A roller that supports a cable chain hangs between two upright posts, each 25.4 mm square, with 214.6 mm between their facing sides. Only the inner post reaches the tray below; the outer one ends 100 mm above the tray's floor, so that cables can be laid in from outside. This part ties the outer post's lower end to the inner post and carries it. The chain puts at most 159 N on the roller's middle. Cables and chain fill the tray up to 73 mm above its floor. It is a dry workshop with metal dust, and 160 are needed a year.

The worst case is that the roller's bolts act as hinges. Half the load then goes down the outer post and through this part to the inner one: 80 N x 227 mm = 18 N m. A 25.4 mm square tube with a 3 mm wall has a section modulus of about 1,530 mm³, so it sees 12 MPa.

That is far below what S235 bears, but a smaller tube would gain nothing: at 25.4 mm all faces lie flush with the posts, and the frame can be welded flat on a table. The 3 mm wall also welds without burning through.

The length is the gap itself, 214.6 mm, with both ends sawn square. With its underside level with the outer post's end, it passes 27 mm over the cables.

CAD program (OpenSCAD, mm):

```openscad
// Rung.

$fn = 96;

TUBE_WALL = 3;
POST = 25.4;
POST_XS = [-1822, -2062];
ROLLER_L = POST_XS[0] - POST_XS[1] - POST;
eps = 0.01;

module rounded_rectangle(w, h, r) {
    offset(r) square([w - 2 * r, h - 2 * r], center = true);
}

// A length of hollow steel section, w along x and h along y, from the XY plane up.
module box_section(w, h, wall, length) {
    linear_extrude(length)
        difference() {
            rounded_rectangle(w, h, 2 * wall);
            rounded_rectangle(w - 2 * wall, h - 2 * wall, wall);
        }
}

// Stands the section square to x, with y and z as its own axes; it runs to +x.
module lengthwise(x) {
    translate([x, 0, 0]) rotate([90, 0, 90]) children();
}

lengthwise(-ROLLER_L / 2) box_section(POST, POST, TUBE_WALL, ROLLER_L);
```
